- A pull of 100 N on a solar module's lead must not reach the lead's weld inside the junction box. This part holds the lead where it leaves the box, for good.
- Lead: round jacket, 5.7 mm.
- Box: flame-retardant PC, with a cradle 10 mm long and 23 mm wide. The cradle's flat face is level with the cable's axis; a half-round trough, 8.4 mm wide, runs along it.
- Two 2.2 mm holes go through the cradle's 2 mm wings, 15 mm apart across the cable and 5.2 mm from the cradle's inner end.
- At that inner end an O-ring of 1.5 mm cord sits round the jacket in an 8 mm bore. It must not creep out, as the box is IP68.
- The lead is already in place when this part goes on, from above.
- Outdoors, -40 to +85 °C, 25 years. One million a year.

The lead is already lying in its cradle, so the clamp is a half-shell that closes over it. I mould it in the box's own flame-retardant PC, so that the two can be welded ultrasonically with no screws.

- Grip: three forks, 1.4 mm thick, reach 2.4 mm past the cable's axis into the trough. Their 5 mm opening squeezes the 5.7 mm jacket by 0.35 mm on each side. Six flanks share the pull, about 17 N each. The grip is still to be tested.
- Seal: the first fork stands at the inner end and keeps the O-ring in its bore. It covers all but the lowest quarter of the ring. If the ring bulges out there, the trough leaves it (8.4 - 5.7) / 2 = 1.35 mm, so the 1.5 mm cord is still squeezed by 10%.
- Weld: a ridge 0.3 mm high along each wing melts first and concentrates the energy.
- Location: two 2 mm pegs enter the cradle's holes. If they alone took the pull, the shear would be 100 N / 6.3 mm² = 16 MPa, low for PC.
- Moulding: arch and wings are 2 mm thick. Everything draws straight off the weld face, so the tool needs no slides. The outer sides and the gaps between forks have 1° of draft.

The part in CadQuery (millimetres):

```python
"""Cable clamp.

x runs outward from the clamp's inner end, which sits 0.2 mm outward of the cradle's; z = 0 is the weld face.
"""

import math

import cadquery as cq

WALL = 2
DRAFT = 1
CABLE_D = 5.7
SEAL_BORE = 8
NOSE_L, NOSE_W, PEG_D, PEG_H, PEG_SPAN = 10, 23, 2, 2, 15
FORKS, FORK_T, FORK_GAP, FORK_DROP = 3, 1.4, 5, 2.4
DIRECTOR_W, DIRECTOR_TIP, DIRECTOR_H = 0.8, 0.2, 0.3


def saddle(length):
    """Half of the cable's grip: an arch with two wings, along x from 0."""
    bore_r = SEAL_BORE / 2
    arch_r = bore_r + WALL
    arch_y = math.sqrt(arch_r**2 - WALL**2)
    return (
        cq.Workplane("YZ")
        .moveTo(-NOSE_W / 2, 0)
        .lineTo(-NOSE_W / 2, WALL)
        .lineTo(-arch_y, WALL)
        .threePointArc((0, arch_r), (arch_y, WALL))
        .lineTo(NOSE_W / 2, WALL)
        .lineTo(NOSE_W / 2, 0)
        .lineTo(bore_r, 0)
        .threePointArc((0, bore_r), (-bore_r, 0))
        .close()
        .extrude(length)
    )


def clamp_draft():
    return (
        cq.Workplane("XY", origin=(NOSE_L / 2, 0, 0))
        .rect(NOSE_L, NOSE_W)
        .extrude(SEAL_BORE, both=True, taper=DRAFT)
    )


tips = cq.Workplane("XY", origin=(NOSE_L / 2, 0, -FORK_DROP))
pitch = (NOSE_L - FORK_T) / (FORKS - 1)

# Forks reach into the trough and bite the jacket from both sides; the first keeps the O-ring in its bore.
cable_slot = (
    cq.Workplane("YZ")
    .center(0, CABLE_D / 2 - SEAL_BORE)
    .slot2D(2 * SEAL_BORE, FORK_GAP, 90)
    .extrude(NOSE_L)
)
fork_gaps = (
    tips.rarray(pitch, 1, FORKS - 1, 1)
    .rect(pitch - FORK_T, NOSE_W)
    .extrude(SEAL_BORE, taper=DRAFT)
)
forks = (
    cq.Workplane("YZ")
    .circle(SEAL_BORE / 2)
    .extrude(NOSE_L)
    .cut(cable_slot)
    .intersect(tips.rect(NOSE_L, NOSE_W).extrude(SEAL_BORE))
    .cut(fork_gaps)
)

pegs = (
    cq.Workplane("XY")
    .pushPoints([(NOSE_L / 2, -PEG_SPAN / 2), (NOSE_L / 2, PEG_SPAN / 2)])
    .circle(PEG_D / 2)
    .extrude(-PEG_H, taper=DRAFT)
)

part = forks.union(saddle(NOSE_L)).intersect(clamp_draft()).union(pegs)

for y in (-NOSE_W / 2 + WALL, NOSE_W / 2 - WALL):  # energy directors
    director = (
        cq.Workplane("YZ", origin=(0, y, 0))
        .polyline([
            (-DIRECTOR_W / 2, 0),
            (-DIRECTOR_TIP / 2, -DIRECTOR_H),
            (DIRECTOR_TIP / 2, -DIRECTOR_H),
            (DIRECTOR_W / 2, 0),
        ])
        .close()
        .extrude(NOSE_L)
    )
    part = part.union(director)

result = part
```
